A tap-off box's earth blade, 7.5 mm along the run, 2 mm thick and chamfered at its tip, plugs into busbar trunking between two opposed springs, and this is the spring on the live side: one at each of six outlets, 120,000 a year. The blade leads the box's live jaws by 8 mm and must touch first; a fault lets through 1.98 million A²s, with half the current in each spring. Measured from the blade's centre and the inside of the casing's steel back, an insulating wall 14.9 mm high stands 2.55 mm to the live side, and behind it the neutral contact, 6.15 mm away and 12.8 mm high, starts 10.15 mm along the run and needs 5.5 mm of air; a shutter passes 15.5 mm up, the back has two 3.1 mm holes 12 mm apart, 8.75 mm to the other side, and stays flat there to 13.6 mm, and the opposite spring's foot lies on top of this one.

Earth must touch first, so the leaf meets the blade about 12.5 mm above the back, nearly level with the live contacts. The blade's 8 mm lead is then kept almost in full.

The part has to be spring and conductor at once. Beryllium copper strip 0.6 mm thick does both, stamped and formed, with silver on the fingers. There is no room for a foot on the live side, so the foot runs under the blade from the holes and turns up about 0.5 mm short of the insulating wall.

The leaf stands about 0.6 mm into the blade's path. A 1 mm slit divides it into two fingers on the blade's centreline, so each finds its own contact. The toe bends away by 20° to lead the blade in.

One upper corner is cut back by 6 mm, which lengthens the air path over the wall to the neutral. That leaves fingers 11.5 and 5.5 mm wide at the narrowest. Each takes about a quarter of the fault's current, so the smaller, 5.5 × 0.6 = 3.3 mm², sees 124,000 A²s. In strip of 50% IACS that should warm it by about 110 K, still far below the heat that softens the alloy.

The part in build123d (millimetres):

```python
"""Inner earth tab, the spring on the live side, which is toward -Y.

X runs along the run from the blade's centre, with the neutral contact toward +X. Y is measured from the casing's middle, so the blade's centre is at Y = 31.15.
Z points out of the casing's front face, which is Z = 0; the inside of the steel back is at Z = -18.9.
"""

from math import cos, radians, sin
from build123d import *

CASING_W, CASING_D, LIP_H = 92, 27.5, 8
SHEET = 0.6
RIVET_HOLE = 3.1
EARTH_L, EARTH_T, EARTH_R = 24, 0.6, 1.2
EARTH_FOOT, EARTH_HEEL, INNER_HEEL, EARTH_TOUCH = 44.5, 34, 29.3, -6.2
EARTH_TOE, EARTH_TOE_ANGLE, INNER_TOE, INNER_TOE_ANGLE = 3.5, 32, 1.8, 20
EARTH_SLIT, EARTH_SLIT_Z = 1, -14
EARTH_SHOULDER, EARTH_TIP_X = -13, 6  # one corner is cut back, for 5.5 of air to the neutral contact
EARTH_WIPE = 0.6
EARTH_RIVET_XS, EARTH_RIVET_Y = (-6, 6), 39.9
GUIDE_Y = 31.15
GUIDE_BLADE_T = 2
BACK_Z = LIP_H - CASING_D
RAIL_BACK = BACK_Z + SHEET


def earth_leaf_points(side):
    """The middle line of the earth jaw's outer (1) or inner (-1) leaf, from its foot to its toe. The outer foot lies on the inner."""
    heel, toe, angle = (EARTH_HEEL, EARTH_TOE, EARTH_TOE_ANGLE) if side > 0 else (INNER_HEEL, INNER_TOE, INNER_TOE_ANGLE)
    foot, nose = RAIL_BACK + EARTH_T + side * EARTH_T / 2, GUIDE_Y + side * ((GUIDE_BLADE_T + EARTH_T) / 2 - EARTH_WIPE)
    return [(EARTH_FOOT, foot), (heel, foot), (nose, EARTH_TOUCH), (nose + side * toe * sin(radians(angle)), EARTH_TOUCH + toe * cos(radians(angle)))]


side = -1

with BuildPart(mode=Mode.PRIVATE) as leaf:
    with BuildSketch(Plane.YZ):
        with BuildLine():
            FilletPolyline(*earth_leaf_points(side), radius=EARTH_R + EARTH_T / 2)
        trace(line_width=EARTH_T)
    extrude(amount=EARTH_L, both=True)
    with BuildSketch(Plane.XZ):
        Polygon((-EARTH_L / 2, BACK_Z), (EARTH_L / 2, BACK_Z), (EARTH_L / 2, EARTH_SHOULDER), (EARTH_TIP_X, EARTH_TOUCH - EARTH_R), (EARTH_TIP_X, 0), (-EARTH_L / 2, 0), align=None)
        with Locations((0, EARTH_SLIT_Z / 2)):
            SlotOverall(-EARTH_SLIT_Z, EARTH_SLIT, rotation=90, mode=Mode.SUBTRACT)
    extrude(amount=-CASING_W, mode=Mode.INTERSECT)
    with Locations(*[(x, EARTH_RIVET_Y, RAIL_BACK) for x in EARTH_RIVET_XS]):
        Hole(RIVET_HOLE / 2)

result = leaf.part
```
